The housing is the body of a servo motor without a fan. It joins two end shields, holds the stator and sheds about 170 W. Measure z rearward from its front face.

- The shields meet it at z = 0 and z = 157 mm. Their spigots, 122.92 mm in front and 126.92 mm behind, reach 8 mm in and carry O-rings.
- Four M6 screws hold each shield at (±60.5, ±37), reaching 12 mm in. A 5 mm pin at (−37, −60.5) clocks each, pressed 8 mm deep.
- The steel stator stack is 126.18 to 126.29 mm across and 70 mm long, with its front at z = 33. It enters from behind, passes on 33 N m, and must stay tight with both parts at 120 °C. Ovens reach 220 °C.
- M10 mounting screws at (±58.3, ±58.3) need 12 mm radius for a wrench along the full length.
- Nothing may stand outside a 140 mm square.
- 10,000 a year, with little machining.

One section over the whole length suits an extrusion in 6063-T6, which also conducts heat well. The die gives the hollowed corners for the wrench and eight screw ports, so only sawing, boring, tapping and painting remain. Four ports are threaded M6, 16 mm deep at each end. A fifth, left at 5 mm, takes both clocking pins.

The bore steps up toward the rear: 123 mm for the front spigot, 126 for the stack, 127 for the rear spigot. The stack thus passes the rear bore freely and stops on a 1.5 mm ledge at z = 33.

The seat is held to ±0.02 mm, so the fit is 0.16 to 0.31 mm tight. At 200 °C the bore grows 0.53 mm and the stack drops in. With both at 120 °C, the metals' difference takes 0.144 mm, which still leaves a little grip.

In the corner hollows the wall is 5 mm thick beside the 127 mm bore. Three grooves run along each edge of each flat.

The model, in FreeCAD:

```python
"""Housing. Extruded profile as machined; z runs rearward from its front face."""

import math
import FreeCAD as App
import Part
from FreeCAD import Vector

FRAME = 140
FLANGE_T = 17
HOUSING_L = 157
FLAT_W, WAIST_D, WAIST_BLEND, EDGE_R = 92, 137, 6, 1
GROOVE_W, GROOVE_FIRST, GROOVE_PITCH, GROOVES, RIB_EDGE = 3, 30, 6, 3, 0.8
GROOVE_DEPTH = 3.5
RAMP_L, RAMP_H = 1.5, 0.6  # lead-in for seals, bearings and press fits
TAP_DRILL = {3: 2.5, 4: 3.3, 5: 4.2, 6: 5, 12: 10.2}
SCREW_X, SCREW_Y = 60.5, 37
SHIELD_SCREWS = [(SCREW_X, SCREW_Y), (-SCREW_X, SCREW_Y), (-SCREW_X, -SCREW_Y), (SCREW_X, -SCREW_Y)]
PORTS = SHIELD_SCREWS + [(y, x) for x, y in SHIELD_SCREWS]  # extruded screw ports
PORT_THREAD = 16
FRONT_REGISTER = 123
REAR_REGISTER = 127
STACK_X = -50
STACK_L = 70
STATOR_D = 126
SEAT_RUN = 4.5


def arc_points(x, y, radius, start, end):
    """Start, middle and end of an arc about (x, y), angles in degrees."""
    angles = [math.radians(a) for a in (start, (start + end) / 2, end)]
    return [Vector(x + radius * math.cos(a), y + radius * math.sin(a), 0) for a in angles]


def housing_outline():
    """Four grooved flats, with the corners hollowed for the mounting screws."""
    flat = FRAME / 2
    blend_y = FLAT_W / 2 + WAIST_BLEND
    blend_x = math.sqrt((WAIST_D / 2 + WAIST_BLEND) ** 2 - blend_y ** 2)
    waist = math.degrees(math.atan2(blend_y, blend_x))

    # the arcs along the +x side, from its lower to its upper corner
    arcs = [arc_points(blend_x, -blend_y, WAIST_BLEND, 180 - waist, 90),
            arc_points(flat - EDGE_R, -FLAT_W / 2 + EDGE_R, EDGE_R, -90, 0)]
    for y in sorted(side * (GROOVE_FIRST + k * GROOVE_PITCH) for side in (-1, 1) for k in range(GROOVES)):
        rib = GROOVE_W / 2 + RIB_EDGE
        arcs += [arc_points(flat - RIB_EDGE, y - rib, RIB_EDGE, 0, 90),
                 arc_points(flat - GROOVE_DEPTH + GROOVE_W / 2, y, GROOVE_W / 2, 270, 90),
                 arc_points(flat - RIB_EDGE, y + rib, RIB_EDGE, -90, 0)]
    arcs += [arc_points(flat - EDGE_R, FLAT_W / 2 - EDGE_R, EDGE_R, 0, 90),
             arc_points(blend_x, blend_y, WAIST_BLEND, 270, 180 + waist),
             arc_points(0, 0, WAIST_D / 2, waist, 90 - waist)]

    side_edges = []
    last = None
    for start, middle, end in arcs:
        if last is not None and last.distanceToPoint(start) > 1e-6:
            side_edges.append(Part.LineSegment(last, start).toShape())
        side_edges.append(Part.Arc(start, middle, end).toShape())
        last = end

    edges = [e.rotated(Vector(0, 0, 0), Vector(0, 0, 1), 90 * k) for k in range(4) for e in side_edges]
    return Part.Face(Part.Wire(edges))


STATOR_STEP = -STACK_X - FLANGE_T
STATOR_BACK = STATOR_STEP + STACK_L
HOUSING_BORE = [(REAR_REGISTER / 2 + RAMP_H, HOUSING_L), (REAR_REGISTER / 2, HOUSING_L - RAMP_L), (REAR_REGISTER / 2, STATOR_BACK + SEAT_RUN + RAMP_L),
                (STATOR_D / 2, STATOR_BACK + SEAT_RUN), (STATOR_D / 2, STATOR_STEP), (FRONT_REGISTER / 2, STATOR_STEP),
                (FRONT_REGISTER / 2, RAMP_L), (FRONT_REGISTER / 2 + RAMP_H, 0)]

housing = housing_outline().extrude(Vector(0, 0, HOUSING_L))

for (r_top, z_top), (r_base, z_base) in zip(HOUSING_BORE, HOUSING_BORE[1:]):
    if z_top == z_base:
        continue
    if r_top == r_base:
        bore = Part.makeCylinder(r_base, z_top - z_base, Vector(0, 0, z_base))
    else:
        bore = Part.makeCone(r_base, r_top, z_top - z_base, Vector(0, 0, z_base))
    housing = housing.cut(bore)

for x, y in PORTS:
    housing = housing.cut(Part.makeCylinder(TAP_DRILL[6] / 2, HOUSING_L, Vector(x, y, 0)))

for z in (0, HOUSING_L - PORT_THREAD):
    for x, y in SHIELD_SCREWS:
        housing = housing.cut(Part.makeCylinder(6 / 2, PORT_THREAD, Vector(x, y, z)))

result = housing
Part.show(result)
```
